- The nut in which the stem of a small water valve runs. It must also stop the stem at full opening.
- Datum: the top of the valve boss. The boss has an M10 × 1 thread 12.2 mm deep. Below it a 60° cone narrows from 9 mm to 8 mm, ending 14.7 mm down, and an 8 mm bore follows.
- The stem has a 1/4-20 UNC thread and a head 7.9 mm across below it. When shut, the head's top is 17.9 mm down. It must stop after rising 3.2 mm.
- A knob 17.5 mm across is already on the stem at fitting, its underside 23.5 mm above the datum.
- The stem may drag on this part with up to 0.6 N m. The part must not turn with it.
- Damp, with lime in the water.
- 200 needed each year.

To stay put while the stem turns, the gland wedges on the boss's cone and not on its top face; the hexagon stays 2 mm clear. It is tightened to 1.8 N m, three times the worst drag. That presses the nose onto the cone with about 1.8 / (0.2 × 0.010) = 900 N, and the nose's 26 mm² section sees 34 MPa in compression. The thread relief lies above the thread, out of this thrust; it carries only the 1.8 N m of the spanner, about 22 MPa in shear.

The nose ends 14.7 mm down, in line with the small end of the cone. Its flat end, 6.5 to 8 mm across, meets the stem's head after 3.2 mm of rise.

The stem's thread is 8.5 mm long, about 6.7 turns, at the top. Below it the bore opens to 6.5 mm and clears the stem.

Hexagon bar of C360 brass, 12 mm across flats, saves milling, and both threads are cut in one chucking. An open spanner reaches it from the side, under the knob.

CAD program (FreeCAD, mm):

```python
"""Gland. The nut in which the stem runs; tightened to 1.8 N m on the cone in the boss, its nose stops the opening stem. Z = 0 is the underside of the hexagon, 2 mm above the top of the boss."""

import FreeCAD as App
import Part
from FreeCAD import Vector
from math import cos, radians, sin, sqrt, tan

edge = 0.3  # broken edge
lead = 0.7  # chamfer at the start of a thread
fine = 1  # pitch of the fine threads
relief_w = 2 * fine
boss_bore = 8
gland_thread = 10
seat_angle = 60
gland_af = 12
gland_h = 6.5
gland_screw, gland_nose, gland_nose_d, gland_bore = 10.7, 4, 8.7, 6.5
stem_d = 6.35
gland_l = relief_w + gland_screw + gland_nose
seat_slope = tan(radians(seat_angle / 2))


def root(d, pitch):
    """Diameter of the relief behind a male thread."""
    return d - 1.5 * pitch


corner, nose_edge = gland_af / sqrt(3), (gland_nose_d - boss_bore) / 2 / seat_slope

# hexagon head, its top corners turned off at 45 degrees
head_cone = Part.makeCone(gland_af / 2 - edge + gland_h, gland_af / 2 - edge, gland_h)
hexagon = [Vector(corner * cos(radians(60 * i)), corner * sin(radians(60 * i)), 0) for i in range(6)]
head = Part.Face(Part.makePolygon(hexagon + hexagon[:1])).extrude(Vector(0, 0, gland_h)).common(head_cone)

# relief, thread and nose
profile = [
    Vector(x, 0, z)
    for x, z in [
        (0, 0),
        (root(gland_thread, fine) / 2, 0),
        (root(gland_thread, fine) / 2, -relief_w),
        (gland_thread / 2, -relief_w),
        (gland_thread / 2, -relief_w - gland_screw + lead),
        (gland_nose_d / 2, -relief_w - gland_screw),
        (gland_nose_d / 2, -gland_l + nose_edge),
        (boss_bore / 2, -gland_l),
        (0, -gland_l),
    ]
]
shank = Part.Face(Part.makePolygon(profile + profile[:1])).revolve(Vector(0, 0, 0), Vector(0, 0, 1), 360)

stem_hole = Part.makeCylinder(stem_d / 2, gland_l + gland_h, Vector(0, 0, -gland_l))
bore = Part.makeCylinder(gland_bore / 2, gland_l - relief_w, Vector(0, 0, -gland_l))
gland = head.fuse(shank).cut(stem_hole).cut(bore).removeSplitter()

result = gland
Part.show(result)
```
